Inside a small height-control valve, a moving piece closes the air inlet from below with a bonded rubber disc, 5.8 mm across and 2 mm thick. Heights count down from the seat, a 4 mm hole. The disc's face is pressed 0.2 mm past the seat when shut, and a push rod moves it down by up to 2.7 mm. A guide hole of 4 mm bore begins at 11 mm and ends at 18 mm. Round its mouth stands a return spring, 6 mm outside and 5 mm inside, which must be 7.4 mm long when the valve is shut. The chamber is 13 mm wide and full of dry air at 5.5 bar, which must flow past freely. Quantity: 900 a year.

It is a mushroom shape turned in brass from bar. The head is 8 mm across: wide enough to cover the 6 mm spring, and it leaves 2.5 mm all round for air in the 13 mm chamber.

A pocket in the head, 6 mm wide and 1.2 mm deep, takes the disc with 0.1 mm all round for adhesive. The disc stands 0.8 mm proud, so rubber meets the seat and metal never does. The head is 3 mm thick, which puts its underside 3.6 mm below the seat and gives the spring its 7.4 mm.

The stem is 3.9 mm in the 4 mm guide and 11 mm long. Shut, it is still 3.6 mm deep in the guide; fully open, it stops 0.7 mm short of the bottom, so it never limits the travel. A 0.5 mm chamfer helps it find the hole. Supply pressure helps to hold it shut, with 0.55 · 12.6 = 6.9 N on the seat.

The model, in CadQuery:

```python
"""Poppet. Origin on the axis at the head's underside, 3.6 mm below the seat when shut; z points up to the seat."""

import cadquery as cq

EDGE = 0.5
DISC_D = 6
DISC_SUNK = 1.2
POPPET_D, POPPET_HEAD, STEM_D, STEM_L = 8, 3, 3.9, 11

poppet = (
    cq.Workplane("XY")
    .circle(POPPET_D / 2)
    .extrude(POPPET_HEAD)
    .faces("<Z")
    .workplane()
    .circle(STEM_D / 2)
    .extrude(STEM_L)
    .faces("<Z")
    .edges()
    .chamfer(EDGE)
    .faces(">Z")
    .workplane()
    .hole(DISC_D, DISC_SUNK)
)

result = poppet
```
